A rectangular connector is screwed to the outside of a sheet-metal cover and must keep rain out of the switch room behind it.

- The connector's foot has a groove 0.8 mm deep. The groove's inner edge measures 41.5 × 11 mm with 1.5 mm corners, its outer edge 47.5 × 17 mm with 4.5 mm corners.
- The foot is pulled flat against the cover, plastic to metal, by two M2.5 screws. They stand 37 mm apart on the long centre line, inside the groove.
- Temperatures run from −20 °C to about 85 °C, with rain, dust and traces of oil.
- The screws hold in plastic, so the seal should need little force.
- 100 seals a year.

Because the foot seats hard on the cover, the groove sets the squeeze. A 1 mm sheet in a 0.8 mm groove is pressed by 20%, whatever the torque on the screws.

Rubber gives way sideways and hardly shrinks, so the ring mustn't fill its groove. The groove is 3 mm wide and the band 2 mm, with 0.5 mm free on each side. Its section is 2.0 mm² in a space of 2.4 mm². The narrow band also keeps the load on the two small screws low.

The ring measures 42.5 × 12 mm inside and 46.5 × 16 mm outside, with 2 and 4 mm corners that follow the groove. FKM suits the heat and oil. At a hundred a year a mould wouldn't pay, so I have it cut from sheet by water jet. It mustn't go to a laser: FKM that burns gives off hydrogen fluoride, which is poisonous and corrosive.

The part in CadQuery (millimetres):

```python
"""Service gasket."""

import cadquery as cq

TOWER_LEFT = 20
TOWER_RIGHT = 81.5
TAB_TOP = 60.5
SEAM = 1
BACK_TOP = 97
BACK_LOW = TAB_TOP + SEAM
TOWER_MID, SERVICE_Z = (TOWER_LEFT + TOWER_RIGHT) / 2, (BACK_LOW + BACK_TOP) / 2
SERVICE_W = 49.5
SERVICE_H = 19
SERVICE_GASKET = 1
SERVICE_BAND = 2


def service_window(w, h, r):
    return (
        cq.Workplane("XY", origin=(TOWER_MID, SERVICE_Z, 0))
        .rect(w, h)
        .extrude(SERVICE_GASKET)
        .edges("|Z")
        .fillet(r)
    )


OPENING_W, OPENING_H, OPENING_R = SERVICE_W - 7, SERVICE_H - 7, 2  # inside the gasket

gasket = service_window(
    OPENING_W + 2 * SERVICE_BAND,
    OPENING_H + 2 * SERVICE_BAND,
    OPENING_R + SERVICE_BAND,
).cut(service_window(OPENING_W, OPENING_H, OPENING_R))

result = gasket
```
